A rod aerial, 150 mm long, hangs under each wing from a small metal plate. The wing's skin there is only 0.55 mm plastic and cannot hold screws, so we need a backing inside it. 60 a year.

Everything is measured from the aerial's axis.
- The plate outside is 52 mm along the span, 46 mm along the chord and 1.5 mm thick.
- Four 2.2 × 9.5 mm tapping screws come through it at ±21 mm along the span and ±18 mm along the chord.
- The aerial's M6 nut, 11.5 mm over its corners, sits inside and must pass when the plate is taken off.
- A stringer runs 34 mm ahead and a web 31 mm behind. Another stringer ends 30 mm inboard.

Tall grass can pull the aerial's tip with about 20 N. The wing is closed for good, so the backing cannot be reached later.

The screws need something thick to bite in, and the part must stay put in a closed wing. A 6 mm birch plywood pad, cut from sheet and glued to the skin, does both.

Twenty newtons at the tip make 20 × 0.15 = 3 N·m. Across the 36 mm between screw rows that is 83 N, or about 42 N for each of two screws. After plate and skin, more than 7 mm of screw is left, so it threads the pad's full thickness.

The pad is 56 × 50 mm. It reaches 2 mm past the outer plate on every side, which spreads the load into the skin, and it still clears the stringers and the web. The screws sit 7 mm from its edges, in 1.6 mm pilot holes that keep the plywood from splitting.

A 16 mm hole in the middle lets the aerial's nut through with 2 mm to spare all round.

CAD program (CadQuery, mm):

```python
"""Aerial doubler."""

import cadquery as cq

AERIAL_SCREWS = (42, 36)
DOUBLER_T = 6

doubler = (
    cq.Workplane("XY")
    .box(AERIAL_SCREWS[0] + 14, AERIAL_SCREWS[1] + 14, DOUBLER_T, centered=(True, True, False))
    .edges("|Z")
    .fillet(6)
    .cut(cq.Workplane("XY").circle(8).extrude(DOUBLER_T))
    .cut(
        cq.Workplane("XY")
        .rarray(AERIAL_SCREWS[0], AERIAL_SCREWS[1], 2, 2)
        .circle(0.8)
        .extrude(DOUBLER_T)
    )
)

result = doubler
```
